- Job: drive a rubber track from a hydraulic motor's hub.
- Datum: the motor's axis and the track's middle plane.
- Track: 72 mm pitch along its cords, which lie about 10 mm outside its inner face. Its drive windows are 24 mm wide and 42 mm long, through 24 mm of rubber.
- Speed: the motor turns at 132 rpm when the machine travels at 8 km/h.
- Hub: a 90 mm spigot, 18 mm long, and six M12 threads on a 120 mm circle. The face that the wheel bolts to lies 10 mm from the track's middle plane, on the motor's side.
- Torque: 900 Nm, peak 1,000 Nm, both ways.
- Sand, stones and mud run through the windows all day.
- The machine is over its mass limit, so spare metal should go.
- 120 a year.

Speed fixes the tooth count: 8 km/h at 132 rpm is 1.01 m a turn, or fourteen pitches of 72 mm. The cords then run at 160 mm radius and the track's inner face at 150 mm.

Strength is easy. The peak pull is 1,000 / 0.160 = 6.2 kN, and even on one tooth it shears 34 × 20 mm at 9 MPa. Wear decides, so the wheel is laser-cut from 450 HB plate and needs no hardening afterwards.

- **Thickness:** 20 mm, with 2 mm to each side of a window.
- **Teeth:** 34 mm wide at the track's inner face, for 4 mm of play at each end of a window. They taper to a rounded tip 20 mm up, which stays 4 mm inside the rubber's outer face.
- **Centre:** a 90.4 mm hole goes over the spigot as cut, with six 13.5 mm bolt holes.
- **Lightening:** six 42 mm holes, set between the bolts, take out 1.3 kg.

The part in build123d (millimetres):

```python
"""Sprocket."""

import math
from functools import cache
from build123d import *

CUT = Mode.SUBTRACT
CLEAR = {3: 3.2, 5: 5.5, 6: 6.6, 8: 9, 10: 11, 12: 13.5, 16: 17.5, 20: 22}
WELD_GAP = 0.4  # the cut centre hole is so much wider than the hub's spigot; the wheel is bolted on, not welded
TEETH = 14
WHEEL_R = 150
SPROCKET_T, TOOTH_H = 20, 20
HUB_SPIGOT = 90
HUB_PCD = 120
MOTOR_BOLTS = 6


def outline(points):
    """A face with these corners. A third number rounds its corner, or chamfers it if it is negative."""
    spots, edges, ends = [Vector(p[0], p[1]) for p in points], [], []
    for k, (point, spot) in enumerate(zip(points, spots)):
        size = point[2] if len(point) > 2 else 0
        back, on = (spots[k - 1] - spot).normalized(), (spots[(k + 1) % len(spots)] - spot).normalized()
        half = math.radians(back.get_angle(on)) / 2
        leg = size / math.tan(half) if size > 0 else -size
        ends.append((spot + back * leg, spot + on * leg))
        if size > 0:
            edges.append(Edge.make_three_point_arc(ends[k][0], spot + (back + on).normalized() * (size / math.sin(half) - size), ends[k][1]))
        elif size < 0:
            edges.append(Edge.make_line(*ends[k]))
    edges += [Edge.make_line(ends[k - 1][1], ends[k][0]) for k in range(len(ends)) if (ends[k - 1][1] - ends[k][0]).length > 1e-6]
    face = Face(Wire(edges))
    return face if face.normal_at().Z > 0 else -face


def circle_of(pcd, count, start=0):
    return [(pcd / 2 * math.cos(a), pcd / 2 * math.sin(a)) for a in (math.radians(start + 360 * k / count) for k in range(count))]


def holes(points, d):
    """Round holes in the sketch at hand."""
    with Locations(*points):
        Circle(d / 2, mode=CUT)


@cache
def make_sprocket():
    tooth = outline([(WHEEL_R - 5, -19.5), (WHEEL_R + TOOTH_H, -7, 5), (WHEEL_R + TOOTH_H, 7, 5), (WHEEL_R - 5, 19.5)])
    with BuildPart() as wheel:
        with BuildSketch():
            Circle(WHEEL_R)
            with PolarLocations(0, TEETH, 90):
                add(tooth)
            holes([(0, 0)], HUB_SPIGOT + WELD_GAP)
            holes(circle_of(HUB_PCD, MOTOR_BOLTS), CLEAR[12])
            holes(circle_of(208, MOTOR_BOLTS, 30), 42)
        extrude(amount=SPROCKET_T / 2, both=True)
    return wheel.part


result = make_sprocket()
```
